On a benchtop robot, each bridge column bolts to a steel pad on the frame inside the base. The base's thin sheet wall runs between them and must not be squeezed. This part fills the 3 mm between pad and column through an 83 mm square opening in that wall. From the centre of the opening, four M8 bolts pass at 28 mm to each side and 28 mm up and down, and two 6 mm dowels at 30 mm to each side on the centre line. The dowels locate the column in the pad. The joint must stand 32 N m, as if one column alone took the cross slide's 84 N thrust, 381 mm above it. Yearly need: 400.

The packer has to be stiff, flat and exactly as thick as the gap, so it is cut from 3 mm galvanised steel sheet. An 80 mm square leaves 1.5 mm to the opening on every side. Its corners are rounded to 3 mm.

Over that square, 32 N m adds only 32,000 / (80³ / 6) = 0.4 MPa at the edge, so the bolt clamping decides the joint.

The bolt holes are 9 mm. The dowel holes are 6.4 mm, so the dowels fit in pad and column without the packer fighting them. The piece is laser cut and tumbled, because a burr would hold the faces apart. It stays unpainted so that metal bears on metal. Pad and column are painted parts, so the 80 mm square where each meets the packer must be masked before painting.

CAD program (CadQuery, mm):

```python
"""Column packer. The centre of the opening is at y = 0, z = 105, as z is the height above the bench; x runs from the pad's face to the column."""

import cadquery as cq

BOTH = (-1, 1)
CLEAR = {3: 3.4, 4: 4.5, 5: 5.5, 6: 6.6, 8: 9.0}
COLUMN_PAD_W = 80
PACKER, PACKER_Z = (3, COLUMN_PAD_W, 80), 105  # reaches through the shell, so that column and pad bear metal on metal
COLUMN_BOLTS = [(s * 28, PACKER_Z + t * 28) for s in BOTH for t in BOTH]
COLUMN_DOWEL, COLUMN_DOWELS = (6, 24), [(s * 30, PACKER_Z) for s in BOTH]

t, wide, high = PACKER
packer = (
    cq.Workplane("YZ", origin=(0, 0, PACKER_Z))
    .rect(wide, high)
    .extrude(t)
    .edges("|X")
    .fillet(3)
)
for points, d in ((COLUMN_BOLTS, CLEAR[8]), (COLUMN_DOWELS, COLUMN_DOWEL[0] + 0.4)):
    packer = packer.cut(cq.Workplane("YZ").pushPoints(points).circle(d / 2).extrude(t))

result = packer
```
